Two inductive switches must see a torch slide before it reaches its end buffers. This part rides on the slide and trips them.

Datum: the slide's right side face (x = 0, outward positive), its mid-height (z = 0), and the front of the fixed plate behind it (y = 0, forward negative). The slide's side offers M4 threads at y = -34.5, z = ±5; its metal there runs from y = -41 to -28. The slide moves from -54 to +66.

The switches lie on the plate from x = 0 to 8 and stand out to y = -8. With the slide at zero, the lower one's tip is at z = -61 and the upper one's at z = 73. Each trips when 5 mm of its length is covered, at up to 2.5 mm distance from steel, and that should happen 3 mm before the slide stops. A sheet cover runs at x = 10. Fine metal dust; 200 a year.

The height follows from the trip points. The lower switch must trip at -51, with the flag's lower edge 5 below the tip: 66 - 51 = 15 below the slide's middle. The upper one gives 78 - 63 = 15 as well. So the flag is 30 high and symmetrical.

From the slide's front at y = -41 it reaches back 32, to y = -9. It passes the switches at 1 mm, well inside their 2.5. It has to be steel: inductive switches see aluminium at less than half that distance, which would leave nothing over for play.

It is 8 thick, the width of a switch, and that leaves 2 mm to the cover. A screw head would use up those 2 mm, so both M4 holes are countersunk. The part is sawn from flat bar, drilled in a jig and zinc plated.

CAD program (build123d, mm):

```python
"""Switch flag. Drawn lying flat from the brief's datum: x here is the brief's y, y is its z, and z is its x, outward from the slide."""

from functools import cache
from build123d import *

PX = (1, 0, 0)
PY = (0, 1, 0)
PZ = (0, 0, 1)
DOWN = (Align.CENTER, Align.CENTER, Align.MAX)
CLEARANCE = {3: 3.4, 4: 4.5, 5: 5.5, 6: 6.6, 8: 9.0, 12: 13.5}
COUNTERSINK = 2.24  # head of ISO 10642 over its thread
X_RAIL = dict(w=15, h=15, waist=11, m=4, head=7.5, sink=5.3, length=1840, pitch=50, count=37, top=28, gap=4.3, wide=34, long=61.4, steel=39.4, along=26, across=26, deep=5)  # drilled to order; stock rail has a pitch of 60
Z_RAIL = dict(X_RAIL, length=184, pitch=60, count=3)  # the slide's rails; their blocks hold its wings 28 off the plate
SLIDE_WING = 13
SLIDE_FRONT = -Z_RAIL["top"] - SLIDE_WING
FLAG_T, FLAG_L, FLAG_H, FLAG_SCREWS = 8, 32, 30, [(SLIDE_FRONT + SLIDE_WING / 2, z) for z in (-5, 5)]  # passes 1 in front of the switches, and trips them 3 before the buffers


def seat(point, normal, along=None):
    """A place whose z points along the normal, and whose x points along."""
    return Location(Plane(origin=point, z_dir=normal, x_dir=along or (PY if abs(normal[0]) > 0.9 else PX)))


def block(x0, x1, y0, y1, z0, z1, mode=Mode.ADD):
    with Locations((min(x0, x1), min(y0, y1), min(z0, z1))):
        Box(abs(x1 - x0), abs(y1 - y0), abs(z1 - z0), align=Align.MIN, mode=mode)


def drilled(d, normal, points, depth):
    """Holes that start at the points of a face with that normal."""
    with Locations(*[seat(p, normal) for p in points]):
        Cylinder(d / 2, depth, align=DOWN, mode=Mode.SUBTRACT)


def countersunk(m, normal, points, depth, sunk=0):
    drilled(CLEARANCE[m], normal, points, depth)
    with Locations(*[seat(p, normal) for p in points]):
        Cone(m / 2, COUNTERSINK * m / 2 + sunk, (COUNTERSINK - 1) * m / 2 + sunk, align=DOWN, mode=Mode.SUBTRACT)


def pair(distance):
    return (-distance / 2, distance / 2)


@cache
def make_switch_flag():
    with BuildPart() as flag:
        block(SLIDE_FRONT, SLIDE_FRONT + FLAG_L, *pair(FLAG_H), 0, FLAG_T)
        countersunk(4, PZ, [(y, z, FLAG_T) for y, z in FLAG_SCREWS], FLAG_T)
    return flag.part


result = make_switch_flag()
```
